Each light barrier head on our conveyor vehicle hangs on a level round rod. The head must slide along the rod and tilt about it for aiming, then stay put. You have the piece between rod and head.

Take the rod's axis as datum, x pointing away from the deck, z up.
- Rod: 10 mm bright steel bar, zinc-plated, along y.
- Head bracket: a flat steel foot 4 thick and 26 wide, resting at z 17 and reaching from x -23 to the outer face of its upright at x 10. It has two 4.5 holes at x -15, y ±6.5.
- The bracket's top is 102 above the rod. A careless hand pushes there with 20 N.
- Three of the six heads carry a photocell over the hole at y 6.5. It fills x -25.5 to -4.5 and y 5 to 17, from z 66 up. Its plug, 10 mm thick, hangs below it at x -15, y 11, down to z 42.

Aiming is done from above with one hex key. Indoor air, no washing. Six heads per vehicle make 600 a year.

The push makes 20 x 0.102 = 2 N m about the rod. At a friction of 0.15 on both sides of a 10 mm rod, that needs 2 / (0.15 x 0.010), or about 1,350 N of grip. Two M4 screws give that easily, so a split block does the job without a key or flat that would limit the aim.

It is a 26 mm length sawn from 35 x 30 mm S235 bar. On the mill it gets a 10.05 mm reamed bore and a 2 mm slit from the inner end to the bore. The close bore lets the halves grip after very little bending.

The screws go down through the bracket's foot and the upper half, and into threads in the lower half. The same two screws thus hold the bracket and pinch the rod, both worked from above. Under a photocell, a straight key to the screw at y 6.5 would strike the plug, so the aiming key must be a long 3 mm one with a ball end. Leaned 15° toward -y, it passes plug and photocell by over 2 mm. An M4 x 30 finds about 8 mm of thread, twice its diameter. Zinc with yellow passivation protects it.

The part in build123d (millimetres):

```python
"""Rod clamp."""

from build123d import *

UP = (0, 0, 1)
LEFT = (0, 1, 0)
UNDER = (Align.CENTER, Align.CENTER, Align.MAX)
CLEAR = {3: 3.4, 4: 4.5, 5: 5.5, 6: 6.6, 8: 9}
CLAMP_X, CLAMP_Z, CLAMP_W, CLAMP_BORE, CLAMP_SLIT = (-25, 10), (-13, 17), 26, 10.05, 2
CLAMP_SCREWS = [(-15, y) for y in (-6.5, 6.5)]


def spot(point, way=UP, x=None):
    """A place at point, with its z along way."""
    return Plane(origin=point, x_dir=x, z_dir=way).location


def level(points, z):
    return [(x, y, z) for x, y in points]


def block(xs, ys, zs, mode=Mode.ADD):
    """A box between two x, two y and two z."""
    with Locations((min(xs), min(ys), min(zs))):
        Box(*(abs(b - a) for a, b in (xs, ys, zs)), align=Align.MIN, mode=mode)


def drill(d, depth, points, way=UP):
    """Holes that enter at points, from the side that way points to."""
    with Locations(*[spot(p, way) for p in points]):
        Cylinder(d / 2, depth, align=UNDER, mode=Mode.SUBTRACT)


wide = (-CLAMP_W / 2, CLAMP_W / 2)
with BuildPart() as clamp:
    block(CLAMP_X, wide, CLAMP_Z)
    drill(CLAMP_BORE, CLAMP_W, [(0, CLAMP_W / 2, 0)], LEFT)
    block((CLAMP_X[0], 0), wide, (-CLAMP_SLIT / 2, CLAMP_SLIT / 2), Mode.SUBTRACT)
    drill(CLEAR[4], CLAMP_Z[1], level(CLAMP_SCREWS, CLAMP_Z[1]))
    drill(4, -CLAMP_Z[0], level(CLAMP_SCREWS, 0))

result = clamp.part
```
